A floor robot carries a small polypropylene water tank that its dock refills, and we need the tank's permanent top, 100,000 a year. The tank is 42 x 54 mm outside with 6 mm corners and 1.6 mm walls, and its floor lies 33.2 mm below the rim.

Taking the tank's centre as datum, three silicone hoses of 3 mm bore arrive from above: suction to the pump at (11, -16), filling at (-11, -16) and overflow at (11, 8). A vent plug and a level probe, both rubber for 4 mm holes in a 2 mm wall, go at (0, 16) and (-10, 4). Posts for 2.9 mm screws stand beside the tank at (0, -34) and (27.5, -2), level with the rim, and must hold the whole tank. Overfilling can raise the pressure to 0.1 bar, and the robot tilts and bumps all day.

Permanent and watertight against a polypropylene tank means a lid of the same plastic, welded on; glue holds badly on PP. A low rib inside the tank's wall, 1.5 mm deep, locates it for welding. It measures 38.4 x 50.4 mm outside, which leaves 0.2 mm of play all round: at 38.8 x 50.8 mm, the size of the tank's mouth, it would have none for the moulding tolerances and could jam there. At 0.1 bar the lid sees only 0.0388 × 0.0508 × 10,000 = 20 N, so a 2 mm plate is enough, and it suits the two rubber plugs.

The pump must draw from the bottom, so a tube 6.4 mm across is moulded on under the suction nipple. It ends 3.2 mm above the tank's floor, which leaves about 6 ml that can't be drawn but keeps the mouth open.

The three nipples are 3.5 mm with a small barb, 8 mm long, and stretch the 3 mm hose. Two ears reach from the plate to the posts, so the lid also mounts the tank, which stays a plain tub. Tube, nipples and holes all run upright, but each barb stands 0.14 mm proud of the neck behind it and would catch in a plain two-part mould. The injection mould therefore also needs a pair of slides round the nipples, which part diagonally so that they clear all three.

The part in OpenSCAD (millimetres):

```openscad
/*
Water tank lid. Welded on. One nipple carries the pickup tube, one fills the tank, and one is its overflow.

Drawn in the robot's coordinates, z up: the tank's centre is at x = -135, y = -68, its rim at z = 59 and its floor at z = 25.8.
*/

$fn = 96;

WALL = 2.0;
DRAFT = 0.6;
SCREW = 2.9;
REAR_FLOOR = 22.0;
TANK_PLAN = [-156, -114, -95, -41];  // x0, x1, y0, y1
TANK_TOP = 59.0;
TANK_SCREWS = [[-135, -102], [-107.5, -70]];
TANK_BARBS = [[-124, -84], [-146, -84], [-124, -60]];
NIPPLE = 3.5;
TANK_VENT = [-135, -52];
TANK_PROBE = [-145, -64];
eps = 0.01;


module rect(x0, x1, y0, y1, r) {
    translate([x0 + r, y0 + r])
        offset(r = r)
            square([x1 - x0 - 2 * r, y1 - y0 - 2 * r]);
}

module slot(a, b, width) {
    hull()
        for (p = [a, b])
            translate(p) circle(d = width);
}

// A round prism from start to end. It has its size at start and narrows by the draft.
module drafted(d, start, end) {
    h = abs(end - start);
    narrow = d - 2 * h * tan(DRAFT);
    translate([0, 0, min(start, end)])
        cylinder(h = h, d1 = end > start ? d : narrow, d2 = end > start ? narrow : d);
}

// Pin holes and seats, which have no draft.
module bore(d, places, start, end) {
    for (place = places)
        translate([place[0], place[1], start - eps])
            cylinder(h = end - start + 2 * eps, d = d);
}

// A hose nipple from foot to tip, with a lead-in and a barb.
module nipple(foot, tip, d = NIPPLE) {
    root = d / 2 + (tip - foot - 3.6) * 0.013;
    barb = d / 2 + min(0.04 * d, 0.2);
    rotate_extrude()
        polygon([
            [0, foot - eps], [root, foot - eps], [root, foot],
            [d / 2, tip - 3.6], [barb, tip - 3],
            [d / 2 - 0.2, tip], [0, tip]
        ]);
}

module tank_plan(inset = 0) {
    rect(TANK_PLAN[0] + inset, TANK_PLAN[1] - inset,
         TANK_PLAN[2] + inset, TANK_PLAN[3] - inset, 6 - inset);
}


difference() {
    union() {
        translate([0, 0, TANK_TOP])
            linear_extrude(WALL) {
                tank_plan();
                slot(TANK_SCREWS[0], [TANK_SCREWS[0][0], -90], 9);
                slot(TANK_SCREWS[1], [-120, TANK_SCREWS[1][1]], 9);
            }

        // 0.2 clear of the tank's wall all round
        translate([0, 0, TANK_TOP - 1.5])
            linear_extrude(1.5 + eps)
                difference() {
                    tank_plan(1.8);
                    tank_plan(2.9);
                }

        // pickup tube
        translate(TANK_BARBS[0])
            drafted(6.4, TANK_TOP + eps, REAR_FLOOR + 7);

        for (place = TANK_BARBS)
            translate(place)
                nipple(TANK_TOP + WALL, TANK_TOP + WALL + 8);
    }

    translate(TANK_BARBS[0])
        drafted(3.4, REAR_FLOOR + 7 - eps, TANK_TOP);

    for (place = TANK_BARBS)
        translate(place)
            drafted(NIPPLE - 1.9, TANK_TOP - eps, TANK_TOP + WALL + 8 + eps);

    bore(4, [TANK_VENT, TANK_PROBE], TANK_TOP, TANK_TOP + WALL);
    bore(SCREW + 0.4, TANK_SCREWS, TANK_TOP, TANK_TOP + WALL);
}
```
